A robot's suction hose needs a high point beside the arm, from which it can hang in a loop and be drawn out.

- Below: a flat stainless foot, 90 × 90 × 8 mm, on a steel deck. A 12 mm hole in its middle vents and drains the mast while the two are welded and passivated.
- Above: a level stainless guide tube, 54 mm outside and 120 mm long, through which the hose slides. Its axis must lie 995 mm over the deck; it reaches from 95 mm behind the mast's axis to 25 mm ahead of it.
- Load: allow 100 N of sideways pull at the guide as the arm draws the hose.
- It rides on a carriage in a dusty hall.
- Yearly need: 200.

The foot takes 8 mm of the height and half the guide tube 27 mm, which leaves 960 mm for the mast up to the guide's lowest line. Its load is a sideways pull from any direction, so a round tube suits it.

A tube of 42 × 3 mm sees 100 N × 987 mm / 3,350 mm³ = 29 MPa at its foot, and its top gives by about 2.4 mm, which a sliding hose doesn't notice. The 42 mm also stay within the 25 mm that the guide tube reaches ahead of the axis. The weak spot is the joint there: a square end would touch the round guide only along its lowest line, and the weld would have to bridge up to 10 mm at both sides. TIG can't soundly close such a gap on a 3 mm wall. So the tube is 970 mm long and its top is coped 10 mm deep, to the guide's radius of 27 mm; the guide's axis lies 8 + 970 - 10 + 27 = 995 mm over the deck.

It is 304 like its two neighbours, so all three are TIG-welded and passivated together, and nothing needs paint. The piece itself is only a straight length with no holes, sawn square at its foot and coped at its top.

The part in OpenSCAD (millimetres):

```openscad
// Mast.

$fn = 96;

MAST_LENGTH = 970;
GUIDE = 54;  // GUIDE is the outside of the guide tube, which lies across the mast's top
COPE_DEPTH = 10;
width = 42;
wall = 3;
eps = 0.1;

// A round tube along x about its middle
module tube(length, d, wall) {
    rotate([0, 90, 0])
        difference() {
            cylinder(h = length, d = d, center = true);
            cylinder(h = length + 2 * eps, d = d - 2 * wall, center = true);
        }
}

// The top is the -x end; the guide runs along z there
module cope() {
    translate([COPE_DEPTH - (MAST_LENGTH + GUIDE) / 2, 0, -25])
        cylinder(h = 50, d = GUIDE);
}

difference() {
    tube(MAST_LENGTH, width, wall);
    cope();
}
```
